Each swinging track arm of a stair-climbing robot has an idler wheel at its free end. Design that wheel. Datum: the chain's middle plane.

- Chain: ISO 606 08B-1 (12.7 mm pitch, 8.5 mm rollers, 7.75 mm inside), 76 links, round a 32-tooth wheel 298.2 mm away.
- Axle: standing, 15 mm, with two sealed bearings 15 x 32 x 9 mm. A 2 mm ring separates their inner rings. The stack runs from 16.5 mm on the robot's side of the datum to 3.5 mm on the other.
- Radial load: up to 2.7 kN from chain pull and the robot's weight.
- Speed: about 115 rpm.
- Grit, water, and a need for low mass at the arm's end.
- Eight a year.

The chain's length settles the teeth: 2 x 298.2 / 12.7 + (32 + 26) / 2 is 76 links, so the wheel has 26.

I turn the blank from 7075 and mill the teeth; hard anodising slows the wear from steel rollers. The teeth are 7 mm wide, inside the chain's 7.75, with relieved flanks so that the links find their way on.

A 42 mm boss on the robot's side makes the wheel 20 mm long, the same as the bearing stack. Both seats are bored 31.98 mm for a press fit and must be masked from the anodising: half of a 0.05 mm hard coat grows outward on each wall, which would close them to 31.93 mm and take up the bearings' play. The lip between them is 1.7 mm, less than the 2 mm ring, so tightening the axle clamps the inner rings and doesn't squeeze the balls.

Six curved slots save mass. They leave spokes 8 mm wide: even if one took the whole load, 2,700 / (8 x 7) = 48 MPa.

CAD program (CadQuery, mm):

```python
"""Tip sprocket."""

from math import atan2, copysign, cos, hypot, pi, radians, sin, tan
import cadquery as cq


def pitch_radius(teeth):
    return PITCH / 2 / sin(pi / teeth)


TIGHT = 0.02
BEARINGS = {  # bore, outside, width
    "6908": (40, 62, 12), "6811": (55, 72, 9), "6808": (40, 52, 7), "6005": (25, 47, 12), "7202": (15, 35, 11),
    "6002": (15, 32, 9), "6902": (15, 28, 7), "6802": (15, 24, 5), "685": (5, 11, 5), "RB2008": (20, 36, 8), "6805": (25, 37, 7), "32908": (40, 62, 15),
    "6806": (30, 42, 7), "688": (8, 16, 5)}
LIGHT_SEATS = ("6005", "6902", "6802", "6805", "6806", "688", "685")
SEATS = {size: (outside - (TIGHT / 2 if size in LIGHT_SEATS else TIGHT), width) for size, (_, outside, width) in BEARINGS.items()}  # housing bore, depth
PITCH = 12.7
ROLLER_D = 8.5
TIP_TEETH = 26
SPROCKET_T, SPROCKET_BOSS, TOOTH_RISE = 7, 13, 2.8
TOOTH_RELIEF = (1.3, 5.6)  # ISO 606 side relief: off each side at the tip, and how far down it runs


def broken(profile, edge=0.5):
    """A turned profile (radius, z), anticlockwise, with a lead-in chamfer on each outside corner."""
    out = []
    for a, b, c in zip(profile[-1:] + profile, profile, profile[1:] + profile[:1]):
        u, v = (b[0] - a[0], b[1] - a[1]), (c[0] - b[0], c[1] - b[1])
        lu, lv = hypot(*u), hypot(*v)
        size = edge if min(lu, lv) > 3 * edge else 0.3 if min(lu, lv) > 0.9 else 0
        if size and b[0] > 0 and u[0] * v[1] - u[1] * v[0] > 0.99 * lu * lv:
            out += [(b[0] - u[0] * size / lu, b[1] - u[1] * size / lu), (b[0] + v[0] * size / lv, b[1] + v[1] * size / lv)]
        else:
            out.append(b)
    return out


def stepped(outside, inside=None, edge=0.5):
    """The profile of a turned piece from its steps, each list running z, diameter, z, diameter ... z."""
    run = lambda steps: [(d / 2, z) for k, d in enumerate(steps[1::2]) for z in (steps[2 * k], steps[2 * k + 2])]
    return broken(run(outside) + run(inside or [outside[0], 0, outside[-1]])[::-1], edge)


def polar(r, angle):
    return r * cos(angle), r * sin(angle)


def sprocket_outline(teeth):
    """ISO 606 08B teeth, the first on +x."""
    r, root, wrap, rise = pitch_radius(teeth), ROLLER_D / 2 + 0.1, radians(68), TOOTH_RISE + 0.4
    edge = (r - root * cos(wrap), root * sin(wrap))
    tip = (r + rise, edge[1] + (r + rise - edge[0]) / tan(wrap))
    at = lambda k, x, y: polar(hypot(x, y), atan2(y, x) + (2 * k + 1) * pi / teeth)
    outline = cq.Workplane("XY").moveTo(*at(0, edge[0], -edge[1]))
    for k in range(teeth):
        outline = (
            outline.threePointArc(at(k, r - root, 0), at(k, *edge))
            .lineTo(*at(k, *tip))
            .lineTo(*at(k + 1, tip[0], -tip[1]))
            .lineTo(*at(k + 1, edge[0], -edge[1]))
        )
    return outline.close()


SPROCKET_Z = (-SPROCKET_T / 2 - SPROCKET_BOSS, SPROCKET_T / 2)


def lightening_slots(count, radius, width, sweep_angle):
    inner, outer, half = radius - width / 2, radius + width / 2, radians(sweep_angle / 2)
    cap = hypot(radius, width / 2), half + atan2(width / 2, radius)  # far point of the rounded end
    slots = cq.Workplane("XY")
    for k in range(count):
        mid = 2 * pi * k / count
        slots = (
            slots.moveTo(*polar(outer, mid - half))
            .threePointArc(polar(outer, mid), polar(outer, mid + half))
            .threePointArc(polar(cap[0], mid + cap[1]), polar(inner, mid + half))
            .threePointArc(polar(inner, mid), polar(inner, mid - half))
            .threePointArc(polar(cap[0], mid - cap[1]), polar(outer, mid - half))
            .close()
        )
    return slots


def sprocket_blank(teeth, boss, inside, end=SPROCKET_Z[0]):
    tip, (aside, down), edge = round(pitch_radius(teeth) + TOOTH_RISE, 1), TOOTH_RELIEF, 0.3
    profile = stepped([end, *boss, -SPROCKET_T / 2, 2 * tip, SPROCKET_Z[1]], [end, *inside, SPROCKET_Z[1]], edge)
    return [(r, copysign(SPROCKET_T / 2 - aside, z)) if r == tip else (tip - down, z) if r > tip - 2 * edge else (r, z) for r, z in profile]


TIP_SEAT_D, TIP_SEAT_W = SEATS["6002"]
TIP_BLANK = sprocket_blank(TIP_TEETH, [42], [TIP_SEAT_D, SPROCKET_Z[0] + TIP_SEAT_W + 0.3, 27, SPROCKET_Z[1] - TIP_SEAT_W, TIP_SEAT_D])
TIP_SLOTS = (6, 34, 13, 24)


def toothed(blank, teeth):
    turned = cq.Workplane("XZ").polyline(blank).close().revolve(360, (0, 0, 0), (0, 1, 0))
    return turned.intersect(sprocket_outline(teeth).extrude(2 * SPROCKET_BOSS, both=True))


sprocket = toothed(TIP_BLANK, TIP_TEETH).cut(lightening_slots(*TIP_SLOTS).extrude(SPROCKET_T, both=True))

result = sprocket
```
